This part links a pipette's motor screw to its removable piston head. It pushes the head's actuator down and draws it up by magnet. Heights are from the plane where the two meet at zero; travel is 2.5 mm down, 16.5 mm up.
- Actuator: a rim 8.4 to 12.6 mm across, its magnet 0.5 mm below.
- Our magnet, 10 × 5 mm, must stay 0.6 mm from that one, where they pull with 23 N.
- Screw: a knurled end, 3 mm across and 5.5 mm long, enters from above to 6.5 mm.
- The motor's 12 N mm must not turn the part. Behind it stands a half tube, 8.3 to 11 mm from the axis, with a slot 2.2 mm wide from −3 to 23.5 mm.
- Home sensor: a gap 3 mm wide, 10.3 mm in front, from −11.7 to −7.9 mm. It must be just entered at zero.
- Motor plate at 29 mm. Under it two screw heads, left and right, hang down to 27.4 mm and come within 4 mm of the axis.
- Stall thrust 23 N; dry, closed handle; 6,000 a year.

Four jobs meet here: holding a magnet, gripping a screw, stopping rotation and marking zero. One injection moulding does them all. PEI is stiff, shrinks little and takes adhesive well, which suits two bonded bores.

The cup is 12.6 mm across, like the actuator's rim, so the push goes rim on rim. Its pocket is 5.1 mm deep and sets the 5 mm magnet back by 0.1 mm. With the actuator's 0.5 mm that makes the 0.6 mm gap. The bond carries 23 N on 78 mm², or 0.3 N/mm².

A 6.8 mm hub takes the screw in a 3.1 mm bore, and 1.4 mm of floor remains between screw and magnet. Its top rises to 28.5 mm, just under the motor plate and between the screw heads, 0.6 mm clear of each.

A web 2 mm thick runs from front to back. Behind, it keys into the slot, where 12 N mm at 9.5 mm is only 1.3 N. In front, it reaches down 8.6 mm, so it is 0.7 mm inside the sensor at zero. The mould parts along this web.

CAD program (CadQuery, mm):

```python
"""Magnet carrier. Its rear fin keys the spindle against turning; its front fin is the home sensor's flag."""

import cadquery as cq

DRAFT = 0.6
PLAY = 0.2
GLUE_GAP = 0.1
MAGNET_Z = 163
MAGNET_D = 10
MAGNET_H = 5
CUP_D = 12.6
SOCKET_D = 22
SPINDLE_Z = 175
KNURL_D = 3
KNURL_L = 5.5
KEY_T = 2
HOME_Y = -10.3

top = SPINDLE_Z - MAGNET_Z

body = (
    cq.Workplane("XZ")
    .polyline([(0, 0), (CUP_D / 2, 0), (CUP_D / 2, 6.6), (3.4, 7), (3.4, top), (0, top)])
    .close()
    .revolve(360, (0, 0, 0), (0, 1, 0))
)

fins = (
    cq.Workplane("YZ")
    .polyline([
        (SOCKET_D / 2 - PLAY, 0.3),
        (SOCKET_D / 2 - PLAY, 5.5),
        (HOME_Y - 1.3, 5.5),
        (HOME_Y - 1.3, -8.6),
        (HOME_Y + 1.3, -8.6),
        (HOME_Y + 1.3, 0.3),
    ])
    .close()
    .extrude(KEY_T / 2, both=True)
)

magnet_pocket = (
    cq.Workplane("XY")
    .circle((MAGNET_D + 0.16) / 2)
    .extrude(MAGNET_H + GLUE_GAP, taper=DRAFT)
)

carrier = (
    body.union(fins)
    .cut(magnet_pocket)
    .faces(">Z")
    .workplane(origin=(0, 0, top))
    .hole(KNURL_D + GLUE_GAP, KNURL_L)
)

result = carrier
```
